- Carries three scrubbing brushes with their motors under a cleaning robot, and is raised and lowered level.
- Datum: middle of the drive axle; distances run forward and sideways.
- Brush axes: 200 ahead and 210 to each side; 70 ahead in the middle. Each motor stands on top with a 40 mm pilot and four M6 threads on a 35 mm radius. Motor and brush weigh about 5.7 kg.
- Water must drop 60 mm from each brush axis, through M6 nozzles; their distributor has two M4 screws, 82 mm apart.
- Link plates stand on top, 86 to 94 to each side, 104 to 222 ahead.
- A sprung castor swings 282 ahead, within a radius of 94 when its spring gives way.
- The lifting pin with its eye, 33 wide and 20 long, dips through 160 ahead.
- It pulls on two lugs that are welded on top, 9.5 to 13.5 to each side and 140 to 180 ahead; their tongues, 22 long, reach down through the plate.
- Wet with detergent. 150 a year.

Everything here bolts to one level, so a flat plate is enough: 6 mm S235, laser-cut, tapped, and powder coated after its link plates and lugs are welded on.

Each motor gets a 40.4 mm hole for its pilot and four 6.6 mm holes. The nozzles and the distributor screw into tapped holes, which saves nuts on the brush side. The outline follows the three motors and is 620 mm wide. In front, a round bay of 98 mm radius leaves the castor 4 mm. An opening of 42 x 23 mm takes the lugs' tongues with 0.5 mm at each end, and lets the lifting pin dip through.

The outer motors overhang most. With the deck raised, all of it hangs on the two lugs in the middle; the links only keep it level. An outer motor gives 56 N × 199 mm = 11.1 N·m, and half the plate 26 N × 144 mm = 3.7 N·m. Together they bend the section between the lugs, which is 167 mm wide less 63 mm of holes, and 6 mm thick: some 24 MPa. Thinner plate would be strong enough, but 6 mm gives the M6 nozzles one diameter of thread.

CAD program (CadQuery, mm):

```python
"""Deck plate."""

import math
import cadquery as cq


def sin(degrees):
    return math.sin(math.radians(degrees))


def cos(degrees):
    return math.cos(math.radians(degrees))


SIDES = (-1, 1)  # right, left
CLEAR = {3: 3.4, 4: 4.5, 5: 5.5, 6: 6.6, 8: 9}  # clearance holes, ISO 273 medium
CASTOR_Y = (-282, 245)
BRUSH_SPOTS = ((-210, -200), (210, -200), (0, -70))
DECK_T = 6
BRUSH_PILOT = 40
BRUSH_SCREW_R = 35
NOZZLE_R = 60
DECK_PIN_Y = -160
MANIFOLD_AT = (135, -135)
MANIFOLD = (20, 94, 16)


def outline(thickness, *corners):
    """A flat piece through corners (x, y, radius)."""
    body = cq.Workplane("XY").polyline([c[:2] for c in corners]).close().extrude(thickness)
    for x, y, radius in corners:
        corner = cq.selectors.NearestToPointSelector((x, y, thickness / 2))
        body = body.edges("|Z").edges(corner).fillet(radius)
    return body


def circle_of(radius, count, centre=(0, 0), start=0):
    return [(centre[0] + radius * cos(start + 360 * k / count), centre[1] + radius * sin(start + 360 * k / count)) for k in range(count)]


def nozzle_spots():
    return [(x + NOZZLE_R * cos(angle), y + NOZZLE_R * sin(angle)) for (x, y), angle in zip(BRUSH_SPOTS, (90, 90, -130))]


def brush_screw_spots():
    return [spot for centre in BRUSH_SPOTS for spot in circle_of(BRUSH_SCREW_R, 4, centre, 45)]


def manifold_screw_spots():
    return [(MANIFOLD_AT[0], MANIFOLD_AT[1] + way * (MANIFOLD[1] / 2 - 6)) for way in SIDES]


half = [(52, -17, 20), (80, -52, 15), (310, -120, 60), (310, -300, 90), (100, -300, 60), (100, -232, 5)]
deck = outline(DECK_T, *half, *[(-x, y, r) for x, y, r in reversed(half)])

eye = (
    cq.Workplane("XY")
    .box(42, 23, DECK_T, centered=(True, True, False))
    .edges("|Z")
    .fillet(3)
    .translate((0, DECK_PIN_Y, 0))
)

result = (
    deck.cut(eye)  # the actuator's eye sinks in here
    .faces(">Z")
    .workplane(origin=(0, 0, 0))
    .pushPoints([(0, CASTOR_Y[0])])
    .hole(2 * 98)  # the front castor swings here
    .pushPoints(BRUSH_SPOTS)
    .hole(BRUSH_PILOT + 0.4)
    .pushPoints(brush_screw_spots())
    .hole(CLEAR[6])
    .pushPoints(nozzle_spots())
    .hole(6)
    .pushPoints(manifold_screw_spots())
    .hole(4)
)
```
